Requirements for the drive wheel's body in a robot floor cleaner. Hair and grit are its daily surroundings. x is in mm along the axle from the gear case's floor, and the wheel lies on the negative side.

- A soft tyre is moulded onto it: 70 across when finished, x -2.8 to -20.8, at least 2 thick.
- The axle ends in a 5.6 square with rounded corners, x -5 to -13, tapped by a 2.9 screw with a 5.5 head and a 9.5 shank.
- The bearing's inner ring, 10.6 across, ends at x -5.
- The gear case's wall lies at x -2. It reaches 20 from the axis, and beyond the tyre only toward the motor, about a fifth of the way round; a narrow tail reaches 30. On it stand a bearing boss, 20 across, to x -7 and open 13.6 wide round the axle, and a small pin boss, 21 from the axis, to x -4.5.
- Hair must not reach the bearing easily.
- Load 15 N; torque 0.8 N m at worst.
- Yearly need: 120,000.

Hair decides the shape. The wheel is a drum, closed on its inner face and open toward the gear case, so that it covers the bearing boss. Its rim runs 0.8 from the case wall, but only toward the motor, about a fifth of the way round. Nearly everywhere else the wall ends 20 from the axis and leaves the drum open, 8.5 wide, so the rim alone would not keep hair from the bearing. That is the work of a collar round the boss, 22 across inside, 1.6 thick at its foot and 1.2 at its mouth. It runs from the closed face to x -2.8: 1 clear of the boss, and 0.8 from the wall all the way round. Hair that gets into the drum gathers outside the collar; to reach the bearing it would have to pass that 0.8 gap and then 4.2 along the boss.

I mould it in ABS, to which a thermoplastic tyre bonds. The drum is 62 across, which leaves 4 mm for the tyre, with walls of 2.5. Six spokes, 1.6 thick, tie hub and collar to rim. They stop at x -9, 2 mm clear of the boss.

The hub, about 10.5 across, passes through the boss's opening and rests on the bearing's inner ring. Its 5.75 square socket is 0.6 deeper than the axle's end, so the screw clamps hub against bearing and not against the square's tip. The screw head sinks into the closed face. The thinnest wall is 1.1 mm, outside the socket's corners. That is the place to watch at 0.8 N m.

CAD program (CadQuery, mm):

```python
"""Wheel. A drum, open toward the gear case. The axle lies along z: z here is the brief's x."""

from math import radians, tan
import cadquery as cq

FAR = 200  # beyond every piece
WALL = 2.5
DRAFT = 0.6
BLEND = 0.9
RIB_BLEND = 0.6
CLEAR = 3.2
TRACK = 235
WHEEL_W = 18
HUB_R = 31
CASE_X = 129.3
AXLE_SQUARE = 5.6


def turned(*profile):
    """Revolves a profile of (r, z) about the upright axis."""
    return cq.Workplane("YZ").polyline(profile).close().revolve(360, (0, 0), (0, 1))


def between(low, high):
    """Selects the edges whose middles lie between two levels."""
    return cq.selectors.BoxSelector((-FAR, -FAR, low), (FAR, FAR, high))


WHEEL_OUT = TRACK / 2 + WHEEL_W / 2 - CASE_X  # the tyre's outer face, from the gear case's floor
WHEEL_IN = WHEEL_OUT - WHEEL_W
FLOOR = WHEEL_IN + WALL
RIB_TOP = -9

drum = turned(
    (0, WHEEL_IN),
    (HUB_R - WHEEL_W * tan(radians(DRAFT)), WHEEL_IN),
    (HUB_R, WHEEL_OUT),
    (HUB_R - WALL, WHEEL_OUT),
    (HUB_R - WALL - 0.2, FLOOR),
    (0, FLOOR),
)
boss = turned((0, -5), (5.2, -5), (5.35, WHEEL_IN + 1), (0, WHEEL_IN + 1))
collar = turned((11, WHEEL_OUT), (12.2, WHEEL_OUT), (12.4, WHEEL_IN + 1), (10.8, WHEEL_IN + 1))  # collar round the bearing boss, against hair
ribs = (
    cq.Workplane("XY", origin=(0, 0, WHEEL_IN + 1))
    .polarArray((4.5 + HUB_R - 1.5) / 2, 0, 360, 6)
    .rect(HUB_R - 1.5 - 4.5, 1.6)
    .extrude(RIB_TOP - (WHEEL_IN + 1), taper=DRAFT)
)
wheel = drum.union(boss).union(collar).union(ribs)

# the ribs' upright corners, then everything round the floor
rib_middle = (FLOOR + RIB_TOP) / 2
wheel = wheel.edges(between(rib_middle - 0.3, rib_middle + 0.3)).fillet(BLEND)
wheel = wheel.edges(between(FLOOR - 0.05, FLOOR + 0.05)).fillet(RIB_BLEND)

axle = (
    cq.Workplane("XY", origin=(0, 0, -5))
    .rect(AXLE_SQUARE + 0.15, AXLE_SQUARE + 0.15)
    .extrude(-8.6, taper=DRAFT)
)
screw_head = cq.Workplane("XY", origin=(0, 0, WHEEL_IN)).circle(6.6 / 2).extrude(-15.5 - WHEEL_IN, taper=DRAFT)
screw = cq.Workplane("XY", origin=(0, 0, WHEEL_IN)).circle(CLEAR / 2).extrude(-WHEEL_IN)

result = wheel.cut(axle).cut(screw_head).cut(screw)
```
